The pinion shaft of a router's rack drive runs in two sealed 6203 bearings (17 x 40 x 12 mm), with a 20 mm sleeve between their inner rings, and this part holds them on a 10 mm steel plate that has a 48 mm bore and four M5 threads on a 61 mm circle. Measured from the plate's outer face, the first bearing starts 6 mm inboard, a pulley's hub ends 13 mm inboard, and the pinion's teeth, 58 mm inboard, load the shaft sideways with up to 800 N; the pulley's belt, 31 mm inboard, pulls on it with up to about 300 N. Each machine has two such drives and 40 machines are built a year; outboard there is free room.

With pinion and pulley overhung, the inner bearing sees up to (800 x (58 + 32) + 300 x (31 + 32)) / 32 = 2.84 kN, when both pull the same way. The housing therefore reaches 9 mm into the plate and puts that bearing's middle level with the plate's outer face, with 4 mm left between housing and pulley.

A 47.96 mm spigot centres it in the plate. Inside, a 3 mm lip with a 34 mm bore stops the first outer ring, and a groove 44 mm further out takes a 40 mm circlip behind the second. The body is 50 mm outside, which leaves 5 mm of wall, and 3.75 mm at the groove.

The flange is 72 mm across and 8 mm thick, so that M5 cap heads sit between body and rim. Every face but the four screw holes is round about one axis, so it is turned from a sawn slug of mild steel.

CAD program (build123d, mm):

```python
"""Pinion housing. Its flange seats on the swing plate at z = 0."""

import math
from build123d import *

UP = (0, 0, 1)
ON_FLOOR = (Align.CENTER, Align.CENTER, Align.MIN)


def ring(diameter, angles):
    """Places on a bolt circle."""
    return [(diameter / 2 * math.cos(math.radians(a)), diameter / 2 * math.sin(math.radians(a))) for a in angles]


LEAD_IN = 0.5  # chamfer on bores, spigots and shaft ends
CLEAR = {4: 4.5, 5: 5.5, 6: 6.6, 8: 9}  # ISO 273 medium
PULLEY_L = 28
PINION_BEARING = (17, 40, 12)  # 6203
Y_RAIL_X = 1120
CHANNEL_OUT = 33
RACK_X = Y_RAIL_X + CHANNEL_OUT
PINION_W = 18
PINION_X = RACK_X + 2
PINION_HUB = 8
PULLEY_SPACER, BEARING_SPACER = 7, 20
PINION_L = PINION_W + PINION_HUB
Y_PULLEY_X = PINION_X + PINION_L + PULLEY_L
SWING_X = 1212
SWING_T = 10
SWING_FACE = SWING_X + SWING_T
HOUSING_SPIGOT, HOUSING_D, HOUSING_LIP_D = 48, 50, 34
HOUSING_FLANGE_D, HOUSING_FLANGE, HOUSING_TAIL = 72, 8, 5
HOUSING_HOLES = ring(61, (45, 135, 225, 315))
BEARING_X = Y_PULLEY_X + PULLEY_SPACER
BEARING_STACK = 2 * PINION_BEARING[2] + BEARING_SPACER


def aim(point, z, x=None):
    """A place with its z axis, and if it matters its x axis, along given directions."""
    return Plane(origin=point, z_dir=z, x_dir=x).location


def drill(diameter, depth, way, points):
    """Round holes from the given points along one direction, in the part that is being built."""
    with Locations(*[aim(p, way) for p in points]):
        Cylinder(diameter / 2, depth, align=ON_FLOOR, mode=Mode.SUBTRACT)


def at_z(z, points):
    return [(x, y, z) for x, y in points]


def turned(*outline):
    """A round body about z from its (radius, z) outline."""
    with BuildPart(mode=Mode.PRIVATE) as body:
        with BuildSketch(Plane.XZ):
            Polygon(*outline, align=None)
        revolve(axis=Axis.Z)
    return body.part


HOUSING_SEAT = BEARING_X - SWING_FACE
HOUSING_END = HOUSING_SEAT + BEARING_STACK + HOUSING_TAIL
BORE_GROOVE = (42.5, 1.85)  # DIN 472, 40 x 1.75

spigot, nose, bore = HOUSING_SPIGOT / 2 - 0.02, 1 - SWING_T, PINION_BEARING[1] / 2
groove = HOUSING_SEAT + BEARING_STACK
with BuildPart() as housing:
    add(turned((HOUSING_LIP_D / 2, nose), (spigot - LEAD_IN, nose), (spigot, nose + LEAD_IN), (spigot, 0), (HOUSING_FLANGE_D / 2, 0),
               (HOUSING_FLANGE_D / 2, HOUSING_FLANGE),
               (HOUSING_D / 2, HOUSING_FLANGE), (HOUSING_D / 2, HOUSING_END - LEAD_IN), (HOUSING_D / 2 - LEAD_IN, HOUSING_END),
               (bore + LEAD_IN, HOUSING_END), (bore, HOUSING_END - LEAD_IN),
               (bore, HOUSING_SEAT), (HOUSING_LIP_D / 2, HOUSING_SEAT)))
    drill(*BORE_GROOVE, UP, [(0, 0, groove)])
    drill(CLEAR[5], HOUSING_FLANGE, UP, at_z(0, HOUSING_HOLES))

result = housing.part
```
